Design the underside of a welded stainless connector box on a robot's base. Seen from above and measured from the outer face of the back panel, the box's side walls stand 482 mm apart over their outsides and run forward for 152 mm. They then close in at 45° to 251 mm at the front, 268 mm from the back, where the box lies flat against a casting. A steel deck lies about 12 mm below the walls' lower edge, and the casting's feet stand 4 mm outside the slanted walls. The floor must keep out dust and wiping water, and hands will reach round its edge. One per robot, 1,000 a year.

A flat plate does this. It is laser-cut from 2.28 mm stainless 304, like the box it is welded to, and leaves about 10 mm over the deck.

The outline follows the walls but stands out past them by 2.9 mm along the sides and about 2 to 3 mm along the slanted parts. That ledge gives the weld a corner to lie in, and takes up small errors in the folded wall. At the front it ends flush, because anything proud would hold the box off the casting. At the back it is flush with the panel.

This makes it 488 mm wide, 268 mm deep and 256 mm across the front. All six corners are rounded to 3 mm and the edges are brushed, for the hands that reach round them.

The model, in CadQuery:

```python
"""Box floor. Its underside lies on z = 0. x points forward from the axis that the robot turns on, so the back panel's outer face is at x = -590."""

import cadquery as cq

BOX_T = 2.28
BOX_FRONT = -322
BOX_BACK = -590
BOX_HALF = 240
BOX_NECK = 125

shoulder = BOX_FRONT - BOX_T / 2 - BOX_HALF + BOX_NECK + 2
half = [(BOX_BACK, BOX_HALF + 4), (shoulder, BOX_HALF + 4), (BOX_FRONT, BOX_NECK + 3)]

result = (
    cq.Workplane("XY")
    .polyline([(x, -y) for x, y in half] + half[::-1])
    .close()
    .extrude(BOX_T)
    .edges("|Z")
    .fillet(3)
)
```
